- Lower border of a toy mouse's removable plush cover. It holds the cover on a rigid core and lets go by hand for washing.
- Datum in mm: x rearward with the rear axle at 21, y from the middle, z from the floor.
- Plush above: 2 thick, ending at z 4.5 all round.
- Core: flat belly at z 4 with a square edge; widest at z 10, where it is 83 x 56.
- A ridge on the belly runs down to z 1.8. Its corners, before rounding, are at (-41.4, 0), (-20, ±17), (3, ±24.1) and (30.6, ±20.3). Wheels and button lie inside it and must stay free of cloth.
- Must not be the first thing to meet a bump in the floor.
- 200,000 a year; licked, clawed and washed.

The border has to be smaller than the core's widest level and still pass it, so it is elastic: a die-cut strip, doubled along its length and closed to a ring. Cut to 0.8 of the ridge's length, it stays in tension when it is on.

From the plush at z 4.5 it turns under the belly's square edge and runs in to the ridge. That hook is what holds the cover down. The inner edge is drawn 0.3 mm into the ridge, so it presses there all round and leaves no slack for the wheels to catch.

The fold lies against the ridge, rounded by 0.9 mm, so no cut edge faces the wheels. Two millimetres thick under the belly, the hem ends at z 2, and the ridge meets a bump 0.2 mm before it.

The model, in FreeCAD:

```python
"""Hem. Doubled elastic, cut a fifth short. It turns under the belly's square edge and grips the curb; only stretched by nearly half does it pass the belt."""

import math
import FreeCAD as App
import Part
from FreeCAD import Vector

NOSE_X, RUMP_X, WIDTH, HEIGHT = -43, 44, 60, 42
BELT_Z = 10  # the widest level
CROWN_X = 20  # the back is highest here
HIP = 0.51  # the widest place, as a share of the length
SNOUT = 0.4  # how much the front draws in from an ellipse
HAUNCH = 2.7  # how full the rear is: 2 is an ellipse
FACE_FULL, RUMP_FULL, FLANK_FULL = (2.6, 2.7), (1.4, 2.5), (1.7, 2)  # how full each profile is at the belt and at the crown
TUCK = 2  # how far the cover draws in under the belt
PLUSH = 2
HEM_LOW, HEM_TOP, HEM_FOLD = 2, 4.5, 0.9
HEM_GRIP = 0.3
FLOOR_Z = HEM_LOW + PLUSH  # the belly above the ground; the hem lies under its square edge
CURB_NOSE, CURB_SIDE = (-41.4, 0, 10.2), [(-20, 17, 6), (3, 24.1, 10), (30.6, 20.3, 2)]  # the corners and radii of the ridge that the hem grips
PLAY = 0.1


def skin_point(turn, rise):
    """A point of the cover's outside: degrees round from the tail, and up from the belt."""
    if rise < 0:
        z = BELT_Z + math.radians(rise) * (HEIGHT - BELT_Z)
        tuck = TUCK * ((BELT_Z - z) / (BELT_Z - HEM_LOW)) ** 3
        front, back, half = NOSE_X + tuck, RUMP_X - tuck, WIDTH / 2 - tuck
    else:
        share = math.sin(math.radians(rise))
        face, rump, flank = ((1 - share ** low) ** (1 / high) for low, high in (FACE_FULL, RUMP_FULL, FLANK_FULL))
        z = BELT_Z + share * (HEIGHT - BELT_Z)
        front, back, half = CROWN_X + (NOSE_X - CROWN_X) * face, CROWN_X + (RUMP_X - CROWN_X) * rump, WIDTH / 2 * flank
    hip, c, s = front + HIP * (back - front), math.cos(math.radians(turn)), math.sin(math.radians(turn))
    if c < 0:
        return Vector(hip + (hip - front) * c, half * s * (1 - SNOUT * c * c), z)
    out = (c ** HAUNCH + abs(s) ** HAUNCH) ** (-1 / HAUNCH)
    return Vector(hip + (back - hip) * c * out, half * s * out, z)


def on_skin(turn, rise):
    """That point, and the way out there."""
    around = skin_point(turn + 0.5, rise) - skin_point(turn - 0.5, rise)
    up = skin_point(turn, rise + 0.5) - skin_point(turn, rise - 0.5)
    return skin_point(turn, rise), around.cross(up).normalize()


SKIN_LINES = [[on_skin(turn, rise) for rise in range(-24, 90)] for turn in range(45, 405, 10)]  # each runs from the ground to the crown


def level(depth, z):
    """The outline at height z of the surface that lies depth under the cover's outside."""
    points = []
    for skin_line in SKIN_LINES:
        line = (point - out * depth for point, out in skin_line)
        below = next(line)
        while (above := next(line)).z < z:
            below = above
        points.append(below + (above - below) * ((z - below.z) / (above.z - below.z)))
    curve = Part.BSplineCurve()
    curve.interpolate(Points=points, PeriodicFlag=True, Parameters=[float(i) for i in range(len(points) + 1)])
    return Part.Wire([curve.toShape()])


def skin(depth):
    """The solid body, less depth all round."""
    dome = HEIGHT - depth - BELT_Z
    heights = [BELT_Z * k / 5 for k in range(5)] + [BELT_Z + dome * math.sin(math.radians(a)) for a in (0, 4, *range(9, 82, 6), 85, 87)]
    return Part.makeLoft([level(depth, z) for z in heights], True, False, False, 8)


def space(low, high):
    return Part.makeBox(198, 198, high - low, Vector(-99, -99, low))


def curb_outline(inset):
    corners = [CURB_NOSE, *[(x, -y, r) for x, y, r in CURB_SIDE], *CURB_SIDE[::-1]]
    points = [Vector(x, y, 0) for x, y, r in corners]
    arcs = []
    for i, (x, y, r) in enumerate(corners):
        corner = points[i]
        to_last = (points[i - 1] - corner).normalize()
        to_next = (points[(i + 1) % len(points)] - corner).normalize()
        inward = (to_last + to_next).normalize()
        reach = r / inward.cross(to_next).Length  # from the corner to the arc's centre
        centre = corner + inward * reach
        tangent = reach * inward.dot(to_next)
        share = (r - inset) / r
        start = centre + (corner + to_last * tangent - centre) * share
        end = centre + (corner + to_next * tangent - centre) * share
        arcs.append((start, centre - inward * (r - inset), end))
    edges = []
    for i, (start, middle, end) in enumerate(arcs):
        edges.append(Part.Arc(start, middle, end).toShape())
        edges.append(Part.LineSegment(end, arcs[(i + 1) % len(arcs)][0]).toShape())
    return Part.Face(Part.Wire(edges))


hem = skin(0).common(space(HEM_LOW, HEM_TOP))
hem = hem.cut(skin(PLUSH).common(space(FLOOR_Z, 99)))
hem = hem.cut(curb_outline(HEM_GRIP).extrude(Vector(0, 0, HEM_TOP)))

# the level edges round the curb, below and above
folds = [e for e in hem.Edges if isinstance(e.Curve, (Part.Line, Part.Circle)) and e.BoundBox.ZLength < PLAY]
hem = hem.makeFillet(HEM_FOLD, folds)

result = hem
Part.show(result)
```
